- Hinge pin for the digits of a prosthetic hand, where the supporting side is 6.7 mm long. It stays fast in that side, and a second link turns on its free end.
- Supporting side: reamed bore, 3.5 mm H7.
- Turning link: bronze bush with a 3.5 mm bore, 4.3 mm long, its flange against the supporting side.
- An M2 x 3 screw with a 5.4 mm flat head keeps the link on. However tight the screw, the link must run free with 0.1 mm of end play.
- Worst load: 650 N across the free end, in the middle of the bush, when a digit is forced on its stop.
- Sweat, water, a drop of oil now and then.
- 600 a year.

The free end is a short cantilever. The load acts 2.3 mm from the seat, so the root sees 650 × 2.3 = 1,500 N mm. The journal is 3.45 mm across with a 2 mm hole for the screw, a section modulus of 3.6 mm³, which gives about 420 MPa. Annealed 304 would yield at 230, so I use 420 stainless, hardened and ground.

The seat is 6.7 mm long and 3.53 mm in diameter, 0.03 mm over its bore, and is pressed in up to a thin 6 mm head.

The journal is 4.4 mm long against the bush's 4.3. The screw's head therefore seats on the pin and not on the bush, and the 0.1 mm left over is the end play.

The tapping drill's point runs on to 0.7 mm from the head's face, which saves a little mass. All of it is turned about one axis.

CAD program (CadQuery, mm):

```python
"""Barrel pin."""

import cadquery as cq

BAR_T = 3.8
GAP = 0.4
BOSS_R = 3.0
LEAD_IN = 0.3
HINGE_BORE = 3.5
PRESS = 0.03
BUSH_L = GAP + BAR_T + 0.1
JOURNAL_D, JOURNAL_L, JOURNAL_HOLE = 3.45, BUSH_L + 0.1, 4.3
PIN_FLOOR = 1.2  # the tapping drill runs on to so far from the head's face
HEAD_D = 2 * BOSS_R
HEAD_H = 0.6
DRILL_CONE = 0.6  # the depth of a drill's point, over its radius
SMALL_M = 2.0
SMALL_PITCH = 0.4
CARRIER_Z, RING_LINK_Z = -BAR_T / 2, -4.8  # the lower face of each link
COUPLER_Z = CARRIER_Z + BAR_T + GAP
BARREL_L = COUPLER_Z - GAP - RING_LINK_Z


def pin(seat, head):
    """Its seat ends at z = 0, and its journal, which is tapped for the screw."""
    r, journal, core, foot = (HINGE_BORE + PRESS) / 2, JOURNAL_D / 2, (SMALL_M - SMALL_PITCH) / 2, -seat - head
    body = (
        cq.Workplane("XZ")
        .polyline([(0, foot), (HEAD_D / 2 - LEAD_IN, foot), (HEAD_D / 2, foot + LEAD_IN), (HEAD_D / 2, -seat), (r, -seat), (r, 0), (journal, 0),
                   (journal, JOURNAL_L - LEAD_IN), (journal - LEAD_IN, JOURNAL_L), (0, JOURNAL_L)])
        .close()
        .revolve(360, (0, 0, 0), (0, 1, 0))
    )
    bore = (
        cq.Workplane("XZ")
        .polyline([(0, JOURNAL_L), (SMALL_M / 2, JOURNAL_L), (SMALL_M / 2, JOURNAL_L - JOURNAL_HOLE), (core, JOURNAL_L - JOURNAL_HOLE),
                   (core, foot + PIN_FLOOR), (0, foot + PIN_FLOOR - DRILL_CONE * core)])
        .close()
        .revolve(360, (0, 0, 0), (0, 1, 0))
    )
    return body.cut(bore)


BARREL_PIN = (BARREL_L, HEAD_H)

result = pin(*BARREL_PIN)
```
